This is the standing body of a self-inking numbering stamp, 500 a year, for indoor use. Heights are from the paper and lengths from the middle: a 4.96 mm cross shaft slides from 53 down to 13.4 mm, carried by legs that pass outside at ±35.5 mm, and a collar can land on the top, at 78 mm, with 150 N; there a 9.92 mm post is let in 1 mm, held by an M5 countersunk screw from below. A pad drawer, 56 long and 7 high with 3 mm corners, slides crosswise with its underside at 66.2 mm, and type wheels 28 mm across and 39 mm long reach up to it and down to the paper. Two plates, 26 wide and 2.8 thick, stand against the inner end faces, 63 mm apart, from 5.5 to 56.5 mm up, each on two M2.5 countersunk screws at 16 mm, 9.8 mm either side of centre; the head between them enters from the side and sweeps a 29 mm radius.

Box, end walls and foot are one brass sand casting, CC754S, milled where things fit and then polished; 500 a year would not pay for a die. The end walls are 3.5 mm thick, which makes the frame 70 mm long and leaves 0.5 mm to each leg. Their slots are 5 mm wide, for 0.04 mm of play, and the upper ends stop the shaft at 53 mm.

Both sides are open, so the head can go in and turn. An opening of 46 × 24.5 mm under the drawer lets the wheels up to the pad and leaves ledges 5.1 mm wide for the drawer to slide on. The foot spreads to 49 mm. The box's top is 3.2 mm thick over the drawer and takes the collar's load: beside the boss, 75 × 15.6 / 50 = 23 MPa.

The floor window is cut 7.5 mm high, to remove the 3.5 mm inside corner where the plates stand.

CAD program (OpenSCAD, mm):

```openscad
// Frame.

$fn = 96;

FIT = 0.04; // running play, off the shaft
GAP = 0.2; // between machined faces that pass each other
M25 = 2.5;
M5 = 5;
SUNK_HEAD = 2.24; // a countersunk head, in thread diameters
FRAME_L = 70;
FRAME_H = 76.5;
WALL = 3.5;
BASE_W = 49;
BASE_H = 4;
WINDOW_W = 38;
BOX_W = 29.5;
BOX_Z = 62;
WAIST = [9.5, 43];
COVE_END = [12.5, 28];
HIP = [17.5, 21.5];
FOOT_H = 7;
FOOT_R = 1.5;
CORNER_R = 3.5; // inside corners
// cored room in the box, between the drawer's ledges
ROOM_L = 46;
ROOM_TOP = 72;
ROOM_R = 2.5;
SKIRT = 2.5;
BOSS_D = 25;
BOSS_TOP_D = 22.5;
BOSS_H = 1.5;
BOSS_STEP = 0.5;
SHAFT_D = 5;
SHAFT_Z = 53;
STROKE = 39;
SLOT_L = 46; // guide slots
SLOT_Z = SHAFT_Z + (SHAFT_D - FIT - SLOT_L) / 2;
INNER_L = FRAME_L - 2 * WALL;
TOOTH_Z = SHAFT_Z - STROKE / 2;
PLATE_SCREWS = [for (x = [-9.8, 9.8]) [x, -17.5]];
PLATE_SCREW_HOLE = 2.7;
WHEEL_R = 14;
POST_D = 10;
POST_SEAT = 1;
POST_SCREW_HOLE = 5.5;
DRAWER_L = 56;
DRAWER_H = 7;
DRAWER_R = 3;
PAD_SINK = 0.5;
PAD_UP = 0.3;
DRAWER_Z = SHAFT_Z + WHEEL_R - PAD_SINK - PAD_UP;
CEILING = DRAWER_Z + DRAWER_H + GAP / 2;

ARC_STEPS = 32;
eps = 0.01;

function heading(a, b) = atan2(b.y - a.y, b.x - a.x);

// arc from a to b that leaves a at angle h, without the point a itself
function arc(a, h, b) =
    let (turn = heading(a, b) - h)
    [for (i = [1:ARC_STEPS])
        let (t = turn * i / ARC_STEPS)
        a + norm(b - a) * sin(t) / sin(turn) * [cos(h + t), sin(h + t)]];

// angle at which that arc arrives at b
function arrival(a, h, b) = 2 * heading(a, b) - h;

module rounded_rect(size, r) {
    offset(r) offset(delta = -r) square(size, center = true);
}

// goes down from z = 0
module csk_hole(d, head_d, depth) {
    translate([0, 0, -depth]) cylinder(h = depth + eps, d = d);
    translate([0, 0, -head_d / 2])
        cylinder(h = head_d / 2 + eps, r1 = 0, r2 = head_d / 2 + eps);
}

module half_profile() {
    top = [BOX_W / 2, BOX_Z];
    foot = [BASE_W / 2, FOOT_H];
    top_h = heading(top, COVE_END) - heading(WAIST, COVE_END) + heading(top, WAIST);
    cove_h = arrival(top, top_h, COVE_END);
    hip_h = arrival(COVE_END, cove_h, HIP);
    polygon(concat(
        [top],
        arc(top, top_h, COVE_END),
        arc(COVE_END, cove_h, HIP),
        arc(HIP, hip_h, foot),
        [[BASE_W / 2, FOOT_R]],
        arc([BASE_W / 2, FOOT_R], -90, [BASE_W / 2 - FOOT_R, 0]),
        [[0, 0], [0, FRAME_H], [BOX_W / 2, FRAME_H]]
    ));
}

module frame_body() {
    rotate([90, 0, 0])
        linear_extrude(FRAME_L, center = true) {
            half_profile();
            mirror([1, 0]) half_profile();
        }
}

module frame_room() {
    hull()
        for (x = [-1, 1], y = [-1, 1])
            translate([x * (BOX_W / 2 - SKIRT - CORNER_R), y * (ROOM_L / 2 - CORNER_R), 0]) {
                cylinder(h = ROOM_TOP - ROOM_R, r = CORNER_R);
                rotate_extrude()
                    intersection() {
                        translate([CORNER_R - ROOM_R, ROOM_TOP - ROOM_R]) circle(ROOM_R);
                        square([CORNER_R, ROOM_TOP]);
                    }
            }
}

module inside() {
    translate([0, 0, (BASE_H + BOX_Z) / 2])
        rotate([90, 0, 90])
            linear_extrude(2 * BASE_W, center = true)
                rounded_rect([INNER_L, BOX_Z - BASE_H], CORNER_R);
}

// way for the drawer
module drawer_way() {
    translate([0, 0, DRAWER_Z + DRAWER_H / 2])
        rotate([90, 0, 90])
            linear_extrude(2 * BASE_W, center = true)
                rounded_rect([DRAWER_L + GAP, DRAWER_H + GAP], DRAWER_R + GAP / 2);
}

module window() {
    translate([0, 0, -eps])
        linear_extrude(BASE_H + CORNER_R + eps)
            rounded_rect([WINDOW_W, INNER_L], CORNER_R);
}

module boss() {
    translate([0, 0, FRAME_H - eps])
        cylinder(h = BOSS_H - BOSS_STEP + eps, d = BOSS_D);
    translate([0, 0, FRAME_H - eps])
        cylinder(h = BOSS_H + eps, d = BOSS_TOP_D);
}

module slots() {
    translate([0, 0, SLOT_Z])
        rotate([90, 0, 0])
            linear_extrude(2 * FRAME_L, center = true)
                hull()
                    for (side = [-1, 1])
                        translate([0, side * (SLOT_L - SHAFT_D) / 2]) circle(d = SHAFT_D);
}

difference() {
    union() {
        frame_body();
        boss();
    }
    inside();
    drawer_way();
    window();
    frame_room();

    // seat for the post
    translate([0, 0, FRAME_H + BOSS_H - POST_SEAT])
        cylinder(h = POST_SEAT + eps, d = POST_D);
    translate([0, 0, CEILING])
        mirror([0, 0, 1])
            csk_hole(POST_SCREW_HOLE, SUNK_HEAD * M5, FRAME_H + BOSS_H - CEILING);

    slots();

    for (side = [-1, 1], p = PLATE_SCREWS)
        translate([p.x, side * FRAME_L / 2, TOOTH_Z + p.y])
            rotate([-90 * side, 0, 0])
                csk_hole(PLATE_SCREW_HOLE, SUNK_HEAD * M25, WALL + 1);
}
```
